Design the foot on which an electric cylinder stands and swings as it lifts a robot's arm. The cylinder's eye is 12 mm wide and 11 mm in radius, on a 12 mm pin whose axis lies 22 mm above a flat table; pin head and clip are 32.4 mm apart. The cylinder swings from 8° above level, pointing forward, to 53° above level, pointing back. Its box-shaped case begins 12 mm from the pin and reaches 21 mm to each side of its centreline. From the point below the pin's middle, the table has holes for M6 screws from beneath at 3 mm forward, 11 mm to each side, and at 32 mm back on the centreline. The screws stand 11 mm above the table. The push reaches 5.7 kN. It is used outdoors, and 30 a year are needed.

With the cylinder almost level, the 5.7 kN push drives the foot backward and tries to tip it over its rear edge. The foot therefore runs 40 mm to the rear, and the two front screws hold it down 43 mm from that edge: 5,650 × 22 / 43 = 2.9 kN for the pair. To the front it ends flush with the ears at 11 mm, because the cylinder's case dips to within 3 mm of the table there.

I mill it from one block of 7075-T6. It is 32.2 mm wide for the pin, with a 12.2 mm slot for the eye, so each ear is 10 mm thick. The pin presses on them with 5,700 / (2 × 10 × 12) = 24 MPa.

The front threads rise 12.6 mm into the ears, just short of the pin's bore. The slot's floor is 9 mm thick, which leaves 2 mm under the eye, and the rear thread goes through it.

The part in build123d (millimetres):

```python
"""Clevis. The foot of the shoulder cylinder; z = 0 is the table, and the pin lies along X."""

import math
from build123d import *

PITCH = {2: 0.4, 2.5: 0.45, 3: 0.5, 4: 0.7, 5: 0.8, 6: 1, 8: 1.25, 12: 1.5, 15: 1, 16: 1, 22: 1}
LEAD_IN = 0.5
table_z = 9
table_t = 14
table_top = table_z + table_t
shoulder_pivot = (-30, table_top + 22)
eye_w, eye_r, pin_d, clevis_w = 12, 11, 12, 32.2
clevis_screws = [(-11, -3), (11, -3), (0, 32)]


def top(z):
    """A face at height z that looks up."""
    return Plane.XY.offset(z)


def under(z):
    """A face at height z that looks down; its points are given through flipped()."""
    return Plane(origin=(0, 0, z), x_dir=(1, 0, 0), z_dir=(0, 0, -1))


def flipped(points):
    return [(x, -y) for x, y in points]


def outline(points, r=0):
    """A polygon with rounded corners; a point may carry its own radius as a third number."""
    corners = []
    for before, p, after in zip(points[-1:] + points, points, points[1:] + points[:1]):
        at, radius = Vector(*p[:2]), p[2] if len(p) > 2 else r
        u, v = (Vector(*before[:2]) - at).normalized(), (Vector(*after[:2]) - at).normalized()
        half = math.radians(u.get_angle(v)) / 2
        reach = radius / math.tan(half)
        corners.append((at + u * reach, at + (u + v).normalized() * (radius / math.sin(half) - radius), at + v * reach) if radius else (at,))
    edges = []
    for corner, following in zip(corners, corners[1:] + corners[:1]):
        edges += [Edge.make_three_point_arc(*corner)] if len(corner) > 1 else []
        edges += [Edge.make_line(corner[-1], following[0])] if (corner[-1] - following[0]).length > 1e-6 else []
    return Face(Wire(edges))


def rect(x, y, r=0):
    return outline([(x[0], y[0]), (x[1], y[0]), (x[1], y[1]), (x[0], y[1])], r)


def pad(sketch, z0, z1, plane=Plane.XY, mode=Mode.ADD):
    """Extrudes a sketch, or several, from z0 to z1 above the plane."""
    faces = [plane.offset(z0) * face for face in (sketch if isinstance(sketch, list) else [sketch])]
    extrude(faces, amount=z1 - z0, dir=plane.z_dir, mode=mode)


def pocket(sketch, z0, z1, plane=Plane.XY):
    pad(sketch, z0, z1, plane, Mode.SUBTRACT)


def lathe_points(profile):
    """A turned outline of (diameter, z) or (diameter, z, chamfer) as plain (radius, z) corners."""
    points, out = [Vector(p[0] / 2, p[1]) for p in profile], []
    for k, (p, at) in enumerate(zip(profile, points)):
        neighbours = (points[k - 1], points[(k + 1) % len(points)])
        out += [at + (n - at).normalized() * p[2] for n in neighbours] if len(p) > 2 else [at]
    return [(round(p.X, 4), round(p.Y, 4)) for p in out]


def turn(profile, plane=Plane.XY, points=((0, 0),), mode=Mode.ADD):
    """Revolves a turned outline about the plane's normal, at each point."""
    section = Face(Wire.make_polygon([(r, 0, z) for r, z in lathe_points(profile)]))
    solid = Solid.revolve(section, 360, Axis.Z)
    add([plane.location * Pos(*p) * solid for p in points], mode=mode)


def sleeve(bore, d, z0, z1):
    return [(bore, z0), (d, z0), (d, z1), (bore, z1)]


def drill(plane, points, d, depth):
    turn(sleeve(0, d, -depth, 0), plane, points, Mode.SUBTRACT)


def seat(plane, points, d, depth):
    """A bored or reamed hole with its lead-in."""
    turn([(0, -depth), (d, -depth), (d, -LEAD_IN), (d + 2 * LEAD_IN, 0), (0, 0)], plane, points, Mode.SUBTRACT)


def tap(plane, points, size, depth):
    """A blind thread, with its core hole two pitches deeper."""
    core, end = size - PITCH[size], depth + 2 * PITCH[size]
    turn([(0, -end), (core, -end), (core, -depth), (size, -depth), (size, 0), (0, 0)], plane, points, Mode.SUBTRACT)


h, w = shoulder_pivot[1] - table_top, clevis_w / 2
with BuildPart() as p:
    pad(outline([(-eye_r, 0, 0), (40, 0, 0), (40, 12, 3), (eye_r, 12, 7), (eye_r, h + eye_r, eye_r), (-eye_r, h + eye_r, eye_r)]), -w, w, Plane.YZ)
    pocket(rect((-20, 50), (9, 40)), -eye_w / 2 - 0.1, eye_w / 2 + 0.1, Plane.YZ)
    seat(Plane.YZ.offset(w), [(0, h)], pin_d, clevis_w)
    tap(under(0), flipped(clevis_screws[:2]), 6, 12.6)
    drill(top(9), clevis_screws[2:], 6, 9)

result = p.part
```
